This chamber holds the dust bag in a robot vacuum's dock. Sizes are from the dock's centre on the floor: x across, y rearward, z up.

- It hangs in an opening of 217.7 x 156.7 mm with 34 mm corners; the ledge's top is at z 254, and the rim above it leaves 230 x 169 mm.
- Deck below: top at z 136, with foam squeezed to z 139. Clearance holes for 2.9 mm screws at (±85, -34) and (±85, 58).
- Fan inlet: 44 mm, at (22, 28), under the floor. On the floor above it lies a filter pad of 43 x 58 x 4 mm, its long side along y.
- A duct of 39 x 23 mm rises through the floor, y -50 to -27. Its outlet faces rearward at z 222.
- The bag's card, 55 mm wide with a 36 mm tongue, slides down behind the outlet to z 150, where it must press a microswitch (12.8 x 5.8 x 6.5 mm). A 4 mm foam ring on the outlet, squeezed to 2.6 mm, seals against the card.
- Lid hinge: two 2 x 22 mm pins, grooved along their length, at x -112, z 262, centred on y ±30. Lid ears, 3.5 mm wide, at y ±21.4, ±30 and ±38.6.
- Closed lid: its plate is at z 258.5, with 3.5 mm foam under it that seals on the chamber's flange. Two lips, 140 mm long, reach down to z 253 inside the long walls with 0.8 mm of play, and prop them against the suction.
- 16 kPa below ambient inside. Bag of 2 litres or more.
- 50,000 a year.

Suction sets the structure: at 16 kPa the floor alone is pushed up with about 450 N. I mould the chamber in ABS as one deep tub, so that no seam can leak.

Walls are 2.4 mm thick, and a flange hangs on the ledge. The floor is 2 mm with bars 9 mm high every 22 mm. One bar with its strip of floor, over 150 mm, bears 0.35 N/mm and reaches about 22 MPa. The bars also keep the bag off the slots to the fan. One of them is interrupted above the fan to make room for a filter pad, and the middle one begins only behind the switch. Both spots need a test, as does the long walls' inward bow.

Six slots, 4.2 mm wide, let the air through to the fan. Two rails guide the card. It comes to rest on two ribs at z 150, so a hard push can't crush the switch between them.

Four lugs, 4.5 mm wide, stand between the lid's ears with 0.3 mm of play and grip the hinge pins. Two slides form their holes.

The part in CadQuery (millimetres):

```python
"""Bag chamber."""

import math
import cadquery as cq

WALL, DRAFT = 2.0, 0.6
LEAN = math.tan(math.radians(DRAFT))
BIG, SMALL = 2.9, 2.2  # thread-forming pan heads
PILOT = {BIG: 2.3, SMALL: 1.7}
PIN = 2.0
GRIP = 0.08
SWITCH = (12.8, 6.5, 5.8, 6.5)  # subminiature: length, depth, thickness, hole pitch
DOCK_A = 120
DOCK_B = 89.5
DOCK_ARCS = (1300, 1200, 45)
DOCK_SEAM = 136
DOCK_POSTS = ((85, -34), (85, 58))
FAN = (22, 28)
RISER_X = 19.5
RISER_Y = (-50, -27)
BAG_Z = 222
CHAMBER_Z, LEDGE_Z = 139, 254
DOCK_HINGE = (-112, 262)
DOCK_LUG_Y = 30
LUG_W = 4.5
LUG_R = 2.9
EAR_W = 3.5
CHAMBER_MOUTH = 11.3
CARD_REST = (1.4, 5)
CARD_REST_X = 13
BAG_SWITCH_Y, MOTOR_FILTER = -22.3, (43, 58, 4)
SIDES = (1, -1)


def level(z, x=0, y=0):
    """A horizontal workplane at height z."""
    return cq.Workplane("XY", origin=(x, y, z))


def squircle(inset, z):
    """The dock's plan at the ledge, drawn in by inset, in eight arcs at height z."""
    inset += LEAN * LEDGE_Z
    front, side, corner = (r - inset for r in DOCK_ARCS)
    below, beside = cq.Vector(0, DOCK_B - DOCK_ARCS[0]), cq.Vector(DOCK_A - DOCK_ARCS[1], 0)
    way, span = (beside - below).normalized(), (beside - below).Length
    along = ((front - corner) ** 2 - (side - corner) ** 2 + span**2) / (2 * span)
    centre = below + way * along + cq.Vector(way.y, -way.x) * math.sqrt((front - corner) ** 2 - along**2)
    p, q = (centre + (centre - c).normalized() * corner for c in (below, beside))
    m = centre + (p + q - centre * 2).normalized() * corner
    a, b = DOCK_A - inset, DOCK_B - inset
    return (
        level(z)
        .moveTo(q.x, -q.y)
        .threePointArc((a, 0), (q.x, q.y))
        .threePointArc((m.x, m.y), (p.x, p.y))
        .threePointArc((0, b), (-p.x, p.y))
        .threePointArc((-m.x, m.y), (-q.x, q.y))
        .threePointArc((-a, 0), (-q.x, -q.y))
        .threePointArc((-m.x, -m.y), (-p.x, -p.y))
        .threePointArc((0, -b), (p.x, -p.y))
        .threePointArc((m.x, -m.y), (q.x, -q.y))
        .close()
    )


def tub(inset, start, end, draft=DRAFT):
    """The dock's plan from start to end; draft narrows it toward the end."""
    drawn_in = math.tan(math.radians(draft)) * abs(end - start)
    wires = [squircle(inset, start).val(), squircle(inset + drawn_in, end).val()]
    return cq.Workplane(obj=cq.Solid.makeLoft(wires, True))


def rounded(w, h, r):
    return cq.Sketch().rect(w, h).vertices().fillet(r)


def both(*points):
    return [(s * p[0], *p[1:]) for p in points for s in SIDES]


HINGE_LUGS = [s * (DOCK_LUG_Y + way * (LUG_W + EAR_W + 0.6) / 2) for s in SIDES for way in SIDES]

COLLAR_Y, BAG_FOOT = RISER_Y[1] + 2.3, CHAMBER_Z + WALL + 9  # the bag and its card stand here
BAG_SWITCH_Z = BAG_FOOT - 3.87
CHAMBER_RIB = FAN[0]  # their pitch

floor, (x, z) = CHAMBER_Z + WALL, DOCK_HINGE

flange = squircle(2.6, LEDGE_Z).extrude(WALL).intersect(
    level(LEDGE_Z, x - 2.2, -100).box(130 - (x - 2.2), 200, WALL, centered=False)
)
chamber = tub(8.9, LEDGE_Z, CHAMBER_Z).union(flange).cut(tub(CHAMBER_MOUTH, LEDGE_Z + WALL, floor))

ribs = (
    level(floor)
    .pushPoints([(k * CHAMBER_RIB, s * 78) for k in (-3, -2, 2, 3) for s in SIDES])
    .rect(1.6, 24)
    .pushPoints([(s * 109, v) for v in (-30, 0, 30) for s in SIDES])
    .rect(22, 1.6)
    .extrude(40, taper=DRAFT)
)
inner = tub(9.8, LEDGE_Z, CHAMBER_Z).cut(tub(16, CHAMBER_Z, LEDGE_Z, -0.8))
chamber = chamber.union(ribs.intersect(inner))

# stiffen the floor against the suction, and keep the bag off the slots to the fan
spans = {
    0: [(BAG_SWITCH_Y + 3.4, 90)],
    1: [(-90, FAN[1] - MOTOR_FILTER[1] / 2), (FAN[1] + MOTOR_FILTER[1] / 2, 90)],
}
bars = level(floor)
for k in range(-4, 5):
    for y0, y1 in spans.get(k, [(-90, 90)]):
        bars = bars.moveTo(k * CHAMBER_RIB, (y0 + y1) / 2).rect(1.4, y1 - y0)
bars = bars.extrude(BAG_FOOT - floor, taper=DRAFT)
chamber = chamber.union(bars.intersect(tub(9.8, LEDGE_Z, CHAMBER_Z)))

# rails of the bag's collar
rail_h, rail_end = BAG_Z + 22 - floor, COLLAR_Y + 4.9
rail = (
    level(floor, 25.7, COLLAR_Y + 3.2)
    .rect(11.4, 3.4)
    .extrude(rail_h, taper=0.55)
    .union(
        level(floor, 29.7, (RISER_Y[0] + rail_end) / 2)
        .rect(3.4, rail_end - RISER_Y[0])
        .extrude(rail_h, taper=0.55)
    )
)
chamber = chamber.union(rail).union(rail.mirror("YZ"))

# the card stands on these, and not on its switch
card_rests = (
    level(floor)
    .pushPoints(both((CARD_REST_X, COLLAR_Y + 1)))
    .rect(*CARD_REST)
    .extrude(BAG_FOOT - floor, taper=DRAFT)
)
chamber = chamber.union(card_rests)

seat = BAG_SWITCH_Z - SWITCH[1] / 2  # the bag switch is cemented in, which seals its pocket
chamber = (
    chamber.union(
        level(floor, y=BAG_SWITCH_Y)
        .placeSketch(rounded(SWITCH[0] + 2.8, SWITCH[2] + 2.6, 1))
        .extrude(BAG_FOOT - 2 - floor, taper=DRAFT)
    )
    .cut(
        level(BAG_FOOT, y=BAG_SWITCH_Y)
        .placeSketch(rounded(SWITCH[0] + 0.2, SWITCH[2] + 0.2, 0.3))
        .extrude(seat - BAG_FOOT, taper=DRAFT)
    )
    .cut(
        level(CHAMBER_Z, y=BAG_SWITCH_Y)
        .placeSketch(rounded(SWITCH[0] - 0.8, 3, 0.3))
        .extrude(seat - CHAMBER_Z, taper=DRAFT)
    )
)

posts = both(*DOCK_POSTS)
chamber = (
    chamber.union(level(DOCK_SEAM).pushPoints(posts).circle(3.2).extrude(CHAMBER_Z - DOCK_SEAM))
    .union(level(floor).pushPoints(posts).circle(3.2).extrude(5.5, taper=DRAFT))
    .cut(level(DOCK_SEAM).pushPoints(posts).circle(PILOT[BIG] / 2).extrude(floor + 4.4 - DOCK_SEAM))
)

slots = level(CHAMBER_Z)
for u, v in both((3.4, 18.5), (9.2, 16.5), (15, 11.5)):
    slots = slots.moveTo(FAN[0] + u, FAN[1]).slot2D(2 * v + 4.2, 4.2, 90)
chamber = chamber.cut(slots.extrude(WALL))

riser = (
    level(CHAMBER_Z, y=sum(RISER_Y) / 2)
    .rect(2 * RISER_X + 0.8, RISER_Y[1] - RISER_Y[0] + 0.8)
    .extrude(WALL)
    .edges("|Z")
    .fillet(1)
)
chamber = chamber.cut(riser)

lug = (
    cq.Workplane("XZ")
    .polyline([(x - 2.2, LEDGE_Z + 1), (x + 3.4, LEDGE_Z + 1), (x + LUG_R, z + LUG_R), (x - 2.1, z + LUG_R)])
    .close()
    .extrude(LUG_W, both=True)
    .edges("|Y")
    .edges(">Z")
    .fillet(2)
    .intersect(level(LEDGE_Z + 1, x).rect(10, LUG_W).extrude(z + 3 - (LEDGE_Z + 1), taper=DRAFT))
)
# the pin's ridges grip, with no strain on the lug
lug = lug.cut(cq.Workplane("XZ").moveTo(x, z).circle((PIN - GRIP / 4) / 2).extrude(LUG_W, both=True))
for y in HINGE_LUGS:
    chamber = chamber.union(lug.translate((0, y, 0)))

result = chamber
```
